- Front half of the cover round a robot's spine; it leans with the spine.
- Datum: the lean axis. x is across, y rearward, z up the spine.
- It screws to the spine's plates, whose outer faces lie at x = ±33, with M3 threads at y = 1, z = 110 and 225. The spine's front is at y = -47.
- A rear half meets it at y = 8.
- The fixed hip stays still while the cover leans from -10 to 60 degrees: two discs of radius 51 at x = ±34 to ±44, and a 12 mm bar across at y = -43, z = -51. Legs under the discs, at the same x, carry the bar; their upper edges come within 59.6 mm of the axis.
- A motor housing, 100 mm in diameter on the axis, runs outward from x = -44.
- Above z = 302 the chest leaves 115 mm of width.
- Dry indoor use, light knocks; 20 a year.

The moving clearances fix the lower end. The bar's near side lies 60.7 mm from the lean axis, so the cover's lowest front corner stops at 59.5 and passes it at every angle. The legs that carry the bar come nearer, to 59.6 mm, but there the rounded lip reaches only 59.1. That leaves half a millimetre, so the cover is set within its screws' play until the lip passes the legs freely. Behind that lip the lower edge is cut away, rising toward the back to free the hip. A 104 mm opening clears the motor housing by 2 mm all round.

Higher up, the section is a rounded box up to 122 mm wide. It narrows to 114 at the top, z = 308, to enter the chest's opening.

Powder-printed PA12 suits this double-curved shell at 20 a year. The wall is 2.5 mm. Four 10 mm posts grow from the spine's plates to the wall, with wells for M3 screws driven from the sides. The split leaves a 0.5 mm seam and lets the cover go on after the spine is built.

CAD program (CadQuery, mm):

```python
"""Waist cover front. half = -1 is the front."""

import math
import cadquery as cq

BOTH = (1, -1)
SPINE = 350
BODY_WALL = 2.5
SEAM = 0.5
CLEARANCE, HEAD_D, GRIP = 3.4, 5.5, 4
BOSS_D = 10
CHEEK_IN = 34
SPINE_X = 25
SPINE_T = 8
MOTOR_CAN = 106
WAIST = ((-20, 58, -56, 62, 6), (40, 61, -58, 68, 6), (200, 61, -58, 68, 6), (308, 57, -53, 68, 6))
WAIST_SPLIT, WAIST_OPENING = 8, [(-64, -30), (-34, -8), (-34, 22), (75, 92), (75, -30)]


def section(z, x0, x1, y0, y1, fullness, mid):
    """The outline across Z at z: x0 to x1 wide at mid, y0 to y1 deep; fullness 2 is an ellipse, 6 nearly square."""
    x, half, edges = (x0 + x1) / 2, (x1 - x0) / 2, []
    for high in (y1 - mid, y0 - mid):
        fine = []
        for k in range(201):
            c, s = math.cos(k * math.pi / 200), math.sin(k * math.pi / 200)
            across = math.copysign(abs(c) ** (2 / fullness), c)
            up = s ** (2 / fullness) if 0 < k < 200 else 0
            fine.append(cq.Vector(x + half * across, mid + high * up, z))
        run = [0]
        for a, b in zip(fine, fine[1:]):
            run.append(run[-1] + (b - a).Length)
        points = [fine[0]]
        for k in range(1, 12):
            s = run[-1] * k / 12
            i = sum(r <= s for r in run) - 1
            points.append(fine[i] + (fine[i + 1] - fine[i]) * ((s - run[i]) / (run[i + 1] - run[i])))
        points.append(fine[-1])
        ways = [cq.Vector(0, math.copysign(run[-1] / 12, way * high), 0) for way in (1, -1)]
        edges.append(cq.Edge.makeSpline(points, tangents=ways, parameters=list(range(13)), scale=False))
    return cq.Wire.assembleEdges(edges)


def even(rows, count):
    """Rows at even steps, on curves that pass through the given ones and never overshoot them."""
    steps = [math.hypot(b[0] - a[0], max(abs(v - u) for u, v in zip(a[1:5], b[1:5]))) for a, b in zip(rows, rows[1:])]
    rates = [[(v - u) / h for u, v in zip(a, b)] for a, b, h in zip(rows, rows[1:], steps)]
    slopes = [rates[0], *([2 * p * q / (p + q) if p * q > 0 else 0 for p, q in zip(a, b)] for a, b in zip(rates, rates[1:])), rates[-1]]
    out = []
    for i in range(count):
        s, k = i * sum(steps) / (count - 1), 0
        while k < len(steps) - 1 and s > steps[k]:
            s, k = s - steps[k], k + 1
        t, h = s / steps[k], steps[k]
        out.append([(1 + 2 * t) * (1 - t) ** 2 * a + t * (1 - t) ** 2 * h * p + t * t * (3 - 2 * t) * b + t * t * (t - 1) * h * q for a, b, p, q in zip(rows[k], rows[k + 1], slopes[k], slopes[k + 1])])
    return out


def body(rows, wall=0.0):
    """A smooth solid through rows (station, half width, front, back, fullness), along Z.
    With wall: the room inside, which runs past the open ends."""
    rows = [(z, -w, w, front, back, fullness, (front + back) / 2) for z, w, front, back, fullness in rows]
    if wall:
        near = [(rows[max(k - 1, 0)], rows[min(k + 1, len(rows) - 1)]) for k in range(len(rows))]
        rows = [(r[0], *(r[i] + wall * math.hypot(1, (b[i] - a[i]) / (b[0] - a[0])) * (1 if i % 2 else -1) for i in range(1, 5)), *r[5:]) for r, (a, b) in zip(rows, near)]
        rows[0] = (rows[0][0] - wall / 2, *rows[0][1:])
        rows[-1] = (rows[-1][0] + wall / 2, *rows[-1][1:])
    return cq.Workplane(obj=cq.Solid.makeLoft([section(*r) for r in even(rows, 16)]))


half = -1

cover = body(WAIST).cut(body(WAIST, BODY_WALL))

behind = (
    cq.Workplane("XZ", origin=(0, WAIST_SPLIT + half * SEAM / 2, 0))
    .rect(2 * SPINE, 2 * SPINE)
    .extrude(-SPINE)
)
cover = cover.cut(behind)

opening = (
    cq.Workplane("YZ", origin=(-SPINE, 0, 0))
    .polyline(WAIST_OPENING)
    .close()
    .extrude(2 * SPINE)
    .edges(cq.selectors.NearestToPointSelector((0, -34, -8)))
    .fillet(10)
    .edges(cq.selectors.NearestToPointSelector((0, -34, 22)))
    .fillet(20)
)
cover = cover.cut(opening)

motor = cq.Workplane("YZ", origin=(-CHEEK_IN, 0, 0)).circle((MOTOR_CAN - 2) / 2).extrude(-MOTOR_CAN)
cover = cover.cut(motor)

within = body(WAIST, BODY_WALL / 2)
spots = [(WAIST_SPLIT + half * 7, z) for z in (110, 225)]
head_x = SPINE_X + SPINE_T + GRIP
for s in BOTH:
    mouths = cq.Workplane("YZ", origin=(s * (head_x - GRIP), 0, 0)).pushPoints(spots)
    heads = cq.Workplane("YZ", origin=(s * head_x, 0, 0)).pushPoints(spots)
    # Posts that grow from the mouths until they end inside the shell's wall
    cover = cover.union(mouths.circle(BOSS_D / 2).extrude(s * 300).intersect(within))
    # The clearance holes, and wells for the heads
    cover = cover.cut(heads.circle(CLEARANCE / 2).extrude(-s * GRIP))
    cover = cover.cut(heads.circle((HEAD_D + 1) / 2).extrude(s * 30))

result = cover
```
